Two plastic skirts meet beside the drive wheel of a small robot, just where the floor plate is cut away for the tyre. Their edges need something firm to be screwed to.

Datum: the floor, and the wheel's axle line (y = 0); x is outward from the robot's middle.
- Skirt inner faces at x = 206.9. Screw points at y = ±12, heights 55 and 160, for M4 screws from outside.
- Floor plate top at height 33, cut away within y = ±82. It offers 4.5 mm holes at x = 192, y = ±104, for M4 screws from below.
- Upright posts, 14 mm thick, stand on the floor plate at x = 178, y = ±100.
- The 165 mm tyre reaches x = 193. Its axle is 82.5 high and moves 15 mm up and 20 down.
- A knock presses inward with 50 N at the upper points.
- Wet floors are possible.

Make 8,000 a year.

Only 13.9 mm lies between tyre and skirt, so the bridge has to be thin sheet standing upright: 2 mm galvanised steel, stamped and bent once. Its inner face is at x = 200.9, which leaves 7.9 mm to the tyre. Standoffs of 6 mm, pressed into the sheet, reach the skirts and take the M4 screws.

The bend forms a foot at each end, over y = 84 to 114, with a clinch nut for the screw from below. Makers ask for about 7 mm from an M4 nut's centre to the edge, or the edge can bulge while the nut goes in. A straight edge 1 mm short of the post would leave only 6, so the foot runs on to x = 185 and has a shallow notch that clears the post by 0.5 mm. The nut's centre is 14.6 mm from the post's, so it keeps 7.1 mm to the notch and 7 to the straight edge. Between the feet the sheet is cut away up to a height of 43, because a foot there would run into the tyre.

A knock of 50 N at 160 high bends the two 30 mm legs at their bend: 50 × 0.126 = 6.3 N m over 2 × 30 × 2² / 6 = 40 mm³ gives 158 MPa, against a typical 220 for this steel. Above the lower screws the plate tapers to 44 mm, enough for the upper pair, 24 mm apart.

The part in FreeCAD (millimetres):

```python
"""Wheel guard. Bridges the wheel's opening in the floor plate, outside the tyre. Both skirts are screwed to it at their seam."""

import math
import FreeCAD as App
import Part
from FreeCAD import Vector

WIDTH = 420
SKIN = 3
LONG_DRAFT = 0.6
LEAN = math.tan(math.radians(LONG_DRAFT))
SIDE = WIDTH / 2
SEAM_SCREW_Y = 12
SEAM_SCREW_Z = (55, 160)
FLOOR_Z = (30, 33)
GUARD_T, GUARD_STANDOFF, GUARD_FOOT, GUARD_FOOT_Y, GUARD_WAIST = 2, (7.1, 6), (192, 104), (84, 114), (22, 130)
SEAM_X = SIDE - SKIN - SEAM_SCREW_Y * LEAN  # the skirts' inner face at their seam screws
GUARD_X = SEAM_X - GUARD_STANDOFF[1]
CLINCH = {3: (4.2, 6.3, 1.5), 4: (5.4, 7.9, 2)}  # self-clinching nuts: shank, body, height
NUT_HOLE = {d: nut[0] for d, nut in CLINCH.items()}
X, Y, Z = Vector(1, 0, 0), Vector(0, 1, 0), Vector(0, 0, 1)
BOTH = (-1, 1)
ALL = (-1100, 1100)


def on_x(x, spots):
    return [(x, y, z) for y, z in spots]


def on_z(z, spots):
    return [(x, y, z) for x, y in spots]


GUARD_SCREWS = [(GUARD_FOOT[0], s * GUARD_FOOT[1]) for s in BOTH]
SEAM_SCREWS = [(s * SEAM_SCREW_Y, z) for s in BOTH for z in SEAM_SCREW_Z]
POST_D, POST_GAP = 14, 0.5
GUARD_POSTS = [(178, s * 100) for s in BOTH]  # the chassis posts beside the feet


def holes(spots, way, d, length):
    """Cylinders that start at the spots."""
    return [Part.makeCylinder(d / 2, length, Vector(*p), way) for p in spots]


def outline(points, radii):
    """A polygon with rounded corners; a radius of 0 leaves the corner sharp."""
    arcs, ends = [], []
    for i, (p, r) in enumerate(zip(points, radii)):
        if not r:
            arcs.append(None)
            ends.append((p, p))
            continue
        a = (points[i - 1] - p).normalize()
        b = (points[(i + 1) % len(points)] - p).normalize()
        half = a.getAngle(b) / 2
        start, end = p + a * (r / math.tan(half)), p + b * (r / math.tan(half))
        middle = p + (a + b).normalize() * (r / math.sin(half) - r)
        arcs.append(Part.Arc(start, middle, end).toShape())
        ends.append((start, end))
    edges = []
    for i, arc in enumerate(arcs):
        if arc:
            edges.append(arc)
        edges.append(Part.LineSegment(ends[i][1], ends[(i + 1) % len(ends)][0]).toShape())
    return Part.Face(Part.Wire(edges))


def symmetric(half):
    return half + [(-c[0], *c[1:]) for c in reversed(half)]


def pad(axis, reach, corners):
    """A polygon extruded from reach[0] to reach[1], drawn in (y, z) across X and in (x, z) across Y.

    A third number rounds that corner."""
    if axis == "x":
        way, points = X, [Vector(reach[0], c[0], c[1]) for c in corners]
    else:
        way, points = Y, [Vector(c[0], reach[0], c[1]) for c in corners]
    radii = [c[2] if len(c) > 2 else 0 for c in corners]
    return outline(points, radii).extrude(way * (reach[1] - reach[0]))


reach = GUARD_FOOT_Y[1]
top = SEAM_SCREW_Z[1] + 10
edge = GUARD_FOOT[0] - 7  # 7 from nut to edge, against bulging
guard = pad("y", (-reach, reach), [
    (edge, FLOOR_Z[1]),
    (GUARD_X + GUARD_T, FLOOR_Z[1], 2 * GUARD_T),
    (GUARD_X + GUARD_T, top),
    (GUARD_X, top),
    (GUARD_X, FLOOR_Z[1] + GUARD_T, GUARD_T),
    (edge, FLOOR_Z[1] + GUARD_T),
])
guard = guard.common(pad("x", ALL, symmetric([(reach, 0), (reach, SEAM_SCREW_Z[0], 6), (*GUARD_WAIST, 20), (GUARD_WAIST[0], top, 6)])))
guard = guard.cut(pad("x", ALL, symmetric([(GUARD_FOOT_Y[0], 0), (GUARD_FOOT_Y[0], FLOOR_Z[1] + 10, 3)])))
guard = guard.cut(
    holes(on_x(GUARD_X, SEAM_SCREWS), X, GUARD_STANDOFF[0], GUARD_T)
    + holes(on_z(FLOOR_Z[1], GUARD_SCREWS), Z, NUT_HOLE[4], GUARD_T)
    + holes(on_z(FLOOR_Z[1], GUARD_POSTS), Z, POST_D + 2 * POST_GAP, GUARD_T)  # shallow notches that clear the posts
)

result = guard.removeSplitter()
Part.show(result)
```
